Pens 16 mm across and 90 to 120 mm long stand upright in sixteen nests of a turning dial. This part centres the pen in its nest, and is what the user swaps for another diameter, by hand and without tools.

The nest is a sleeve: bore 22 mm, 14.5 mm deep from its top face to the floor on which the pen stands. Its rim is 32 mm across. Measured up from that floor, a sensor looks at the pen at 57 mm, and a gripper lifts the pen 50 mm before moving it sideways. The part must stay put when the pen is drawn out.

Pens are dropped in by hand about every two seconds. Thin cosmetic liquid may drip on it, and the pens mustn't be scratched. With 30 machines a year that makes 480.

Acetal, turned from bar, suits a round part at 480 a year: it slides well, doesn't mark the pen and ignores the liquid.

The bore is 16.2 mm and runs right through, so the pen stands on the sleeve's floor. The stem is 21.9 mm across and 14 mm long, 0.5 mm short of that floor. An O-ring 19 x 1.5 in a 19.4 mm groove is squeezed by 1.5 − (22 − 19.4) / 2 = 0.2 mm. That holds the insert when a pen leaves, yet lets a hand draw it. The wall under the groove is 1.6 mm, so a much larger bore won't fit this stem.

The head is 33 mm across, which covers the sleeve's rim and gives fingers a hold. It stands 13 mm high, 27.5 mm above the floor: the lifted pen clears it by 22.5 mm, and the sensor looks over it. A 2 mm funnel at the mouth, 20.2 mm wide, catches a pen set down in haste.

The model, in build123d:

```python
"""Nest insert. The change part for one size of container; it covers the sleeve, and its mouth is a funnel. An O-ring holds it, and it is drawn by hand.
The head's underside is z = 0; it lies on the sleeve's top face, 14.5 above the floor on which the pen stands."""

from build123d import *

SLEEVE_BORE = 22
INSERT_D, INSERT_H, INSERT_STEM = 33, 13, 14
CONTAINER_D = 16
INSERT_GROOVE = (19.4, 5, 7)  # for an O-ring 19 x 1.5: diameter, from, to


def turned(profile, mode=Mode.ADD):
    """A solid of revolution about z, from (diameter, z) corners."""
    with BuildSketch(Plane.XZ) as half:
        Polygon(*[(d / 2, z) for d, z in profile], align=None)
    revolve(half.sketch, Axis.Z, mode=mode)


stem, bore, end, (floor, near, far) = SLEEVE_BORE - 0.1, CONTAINER_D + 0.2, -INSERT_STEM, INSERT_GROOVE
with BuildPart() as insert:
    turned([(bore, end), (stem - 1, end), (stem, end + 1), (stem, -far), (floor, -far), (floor, -near), (stem, -near), (stem, 0), (INSERT_D, 0),
            (INSERT_D, INSERT_H - 1), (INSERT_D - 2, INSERT_H), (bore + 4, INSERT_H), (bore, INSERT_H - 2)])

result = insert.part
```
